The robot's column turns 250° each way, and a floating buffer ends that travel. The buffer is a polyurethane strip, 7 wide and 5 high, bent over 80° at a mean radius of 41.75 mm. I need the hard end piece for each of its two ends: 300 a year.

Datum is the column's axis and the ledge that the buffer slides on. The channel runs from radius 37.5, which turns, to 46, which stands still, with 6.2 mm of height. Two radial pins of 4 mm meet the end piece. The fixed one comes from outside to radius 42.2, centred 2.2 up. The column's comes from inside to 41.3, centred 3.0 up.

The blow is 760 N. The stop mustn't act before 250°. An inductive switch, 4 mm across with its face at radius 46 and a range of 1.2 mm, has to see the piece that lies against the fixed pin on its side. It is centred 2.2 up and 10° from that pin.

Without a hard end the pins would dig into the polyurethane, and the inductive switch would see nothing. So it is metal: stainless 304, laser-cut from 5 mm plate and tumbled to take the edges off. It needs no coating that could rub away.

The piece is a sector of a ring from radius 37.8 to 45.7, which leaves 0.3 mm to each wall. It is wider than the strip, so metal guides the buffer in the channel. The polyurethane has 0.75 mm to each wall, but a straight strip bent over 80° bows by 9.8 mm: it springs back, and its middle rubs on the turning wall, which can drag the buffer along and off the switch. So the strip must be cut as an arc, from radius 38.25 to 45.25, out of 5 mm sheet; then it stays clear of the walls until it is squeezed. Its sides are radial, as the pins are, and each pin overlaps it by 3.5 mm. At 5 mm high it covers both pins, whose upper edges are at 4.2 and 5.0.

The arc is 10°. Two ends, the strip and the pins' own width leave about 254° before contact. Anything over 12° would stop the column too early. Nor may it be shorter: against the fixed pin the piece reaches from 2.7° to 12.7°, and just covers the switch, which takes up 7.5° to 12.5°.

CAD program (build123d, mm):

```python
"""Stop segment. Two, bonded to the ends of a buffer, float on the fixed ledge. The column's pin pushes them round to the fixed pin, which ends the column's travel; from stop to stop that is more than a turn."""

from build123d import *

PAD_H = 5
THETA_RING = (92, 122, 7)
SEGMENT_ARC = 10
SEGMENT_PLAY = 0.3
FOOT_D = 75


def sector(inside, outside, arc, middle=0, corner=0):
    """So many degrees of the ring between two radii."""
    with BuildSketch() as face:
        with BuildLine():
            inner = CenterArc((0, 0), inside, middle - arc / 2, arc)
            outer = CenterArc((0, 0), outside, middle - arc / 2, arc)
            for end in (0, 1):
                Line(inner @ end, outer @ end)
        make_face()
        if corner:
            fillet(face.vertices(), corner)
    return face.sketch


def slab(sketch, z0, z1, mode=Mode.ADD):
    extrude(Pos(0, 0, z0) * sketch, z1 - z0, dir=(0, 0, 1), mode=mode)


with BuildPart() as segment:
    slab(sector(FOOT_D / 2 + SEGMENT_PLAY, THETA_RING[0] / 2 - SEGMENT_PLAY, SEGMENT_ARC), 0, PAD_H)

result = segment.part
```
